The back of a stainless connector box has three equal openings, and the middle one stays closed except when a fitter needs a hand inside. From the opening's centre, it measures 114 mm across and 124 mm high, and M5 nuts in the panel lie at ±66 mm across, at heights of −71, 0 and +71 mm. The covers beside it are centred 155 mm away and are up to 150 mm wide. A flat rubber gasket goes underneath. Dust and wiping water must stay out, and 1,000 are needed a year.

The gasket needs an even land on both sides of the screws. They lie 9 mm outside the opening, so I let the plate go another 9 mm beyond them. That makes it 150 × 160 mm and leaves 5 mm to the covers on either side.

It is flat 2.28 mm stainless 304, which matches the box and needs no paint under wet wiping. The plate has to stay stiff between its screws, or the gasket would leak there. Up the sides, with screws 71 mm apart, it is stiff enough. Across the ends, the panel's nuts are 132 mm apart, and with those alone it is not: squeezing the 1.5 mm gasket by 0.3 mm takes about 0.7 MPa, or 12.6 N per mm along the 18 mm land, and that would bow the plate by some 3 mm between the corner screws, even with half its height helping. So I give it two more holes, midway across at heights of −71 and +71 mm; by the same sum, the bow then falls to about 0.08 mm. They need two more M5 nuts in the panel and two more 5.5 mm holes in the gasket at the same places, which I ask of the designers of those parts.

Eight holes of 5.5 mm take the M5 screws with enough play for the nuts' positions. The corners are rounded to 12 mm. It is laser-cut and then tumbled, which takes the sharp edge off for the fitter who handles it.

CAD program (build123d, mm):

```python
"""Blanking plate."""

import math
from functools import cache
from build123d import *

LEAD_IN = 0.6
PITCH = {3: 0.5, 4: 0.7, 5: 0.8, 6: 1, 8: 1.25, 10: 1.5, 12: 1.75, 16: 2, 20: 2.5, 24: 3}
FINE = 1.5  # pitch of locknuts, sockets and oil plugs
CORE = {3: 2.5, 4: 3.3, 5: 4.2, 6: 5, 8: 6.8, 10: 8.5, 12: 10.2, 16: 14, 24: 21}
CLEAR = {3: 3.2, 4: 4.5, 5: 5.5, 6: 6.6, 8: 9, 10: 11, 12: 13.5, 16: 17.5, 20: 24, 24: 30}
PORT_THREAD = 17
BOX_T = 2.28
PANEL_SIZE = (150, 160)
PANEL_RIM = 18
UP = Rot(0, 0, 0)


def grid_of(place, wide, high):
    return [place * Pos(x, y) for x in sorted({-wide / 2, wide / 2}) for y in sorted({-high / 2, high / 2})]


def outline(plane, circles):
    """The outline that runs anticlockwise round circles (u, v, r); a negative r is a hollow."""
    pairs = list(zip(circles, circles[1:] + circles[:1]))
    normals = [math.atan2(b[1] - a[1], b[0] - a[0]) - math.acos((a[2] - b[2]) / math.dist(a[:2], b[:2])) for a, b in pairs]
    rim = lambda c, angle: (c[0] + c[2] * math.cos(angle), c[1] + c[2] * math.sin(angle))
    with BuildSketch(plane) as sketch:
        with BuildLine():
            for k, (here, following) in enumerate(pairs):
                start, end = normals[k - 1], normals[k]
                turn = (end - start) % math.tau if here[2] > 0 else -((start - end) % math.tau)
                ThreePointArc(rim(here, start), rim(here, start + turn / 2), rim(here, end))
                Line(rim(here, end), rim(following, end))
        make_face()
    return sketch.sketch


def cornered(corners):
    """The circles that round the corners (u, v, r) of an anticlockwise polygon."""
    circles = []
    for k, (u, v, r) in enumerate(corners):
        back, on = ((Vector(*corners[i % len(corners)][:2]) - Vector(u, v)).normalized() for i in (k - 1, k + 1))
        centre = Vector(u, v) + (back + on) * (r / abs(on.cross(back).Z))
        circles.append((centre.X, centre.Y, math.copysign(r, on.cross(back).Z)))
    return circles


def turned(profile):
    """A solid of revolution about z, from corners (diameter, z)."""
    with BuildPart() as part:
        with BuildSketch(Plane.XZ):
            Polygon(*[(d / 2, z) for d, z in profile], align=None)
        revolve(axis=Axis.Z)
    return part.part


def ring(bore, d, low, high):
    return turned([(bore, low), (d, low), (d, high), (bore, high)])


@cache
def cutter(kind, d, depth):
    point = lambda across, z: [(across, z), (0, z - 0.3 * across)]
    if kind == "face":
        return ring(0, d, 0, depth)
    if kind in ("seat", "recess"):
        return turned([(0, 0), (d + 2 * LEAD_IN, 0), (d, -LEAD_IN), (d, -depth), (0, -depth)])
    if kind == "tap":
        return turned([(0, 0), (d, 0), (d, -depth), (CORE[d], -depth), *point(CORE[d], -depth - 2 * PITCH[d])])
    if kind == "port":
        return turned([(0, 0), (d, 0), (d, -PORT_THREAD), (d - FINE, -PORT_THREAD), *point(d - FINE, -depth - LEAD_IN)])
    if kind == "ream":
        return turned([(0, 0), (d, 0), *point(d, -depth - LEAD_IN)])
    return ring(0, d, -depth, 0)


def machine(cuts):
    """Takes the features out of the part that is being built."""
    if cuts:
        add([place * cutter(cut.kind, cut.d, cut.depth) for cut in cuts for place in cut.places], mode=Mode.SUBTRACT)


PANEL_SCREWS = grid_of(UP, PANEL_SIZE[0] - PANEL_RIM, PANEL_SIZE[1] - PANEL_RIM) + grid_of(UP, PANEL_SIZE[0] - PANEL_RIM, 0)
PANEL_SCREWS += grid_of(UP, 0, PANEL_SIZE[1] - PANEL_RIM)  # midway along each end, where the plate would bow off its gasket


def corners_of(size, inset, r):
    return [(i * (size[0] / 2 - inset), j * (size[1] / 2 - inset), r) for i, j in ((-1, -1), (1, -1), (1, 1), (-1, 1))]


PANEL_GASKET_PLAN = corners_of(PANEL_SIZE, 0, 12), corners_of(PANEL_SIZE, PANEL_RIM, 6), PANEL_SCREWS


def blanking_plate_blank():
    with BuildSketch() as blank:
        add(outline(Plane.XY, cornered(PANEL_GASKET_PLAN[0])))
        with Locations(*PANEL_SCREWS):
            Circle(CLEAR[5] / 2, mode=Mode.SUBTRACT)
    return blank.sketch


sketch = blanking_plate_blank()
thick = BOX_T
cuts = ()
edge = 0
back_edge = 0

with BuildPart() as part:
    extrude(sketch, thick, dir=(0, 0, 1))
    for size, end in ((edge, -1), (back_edge, 0)):
        if size:
            chamfer(part.faces().sort_by(Axis.Z)[end].edges(), size)
    machine(cuts)

result = part.part
```
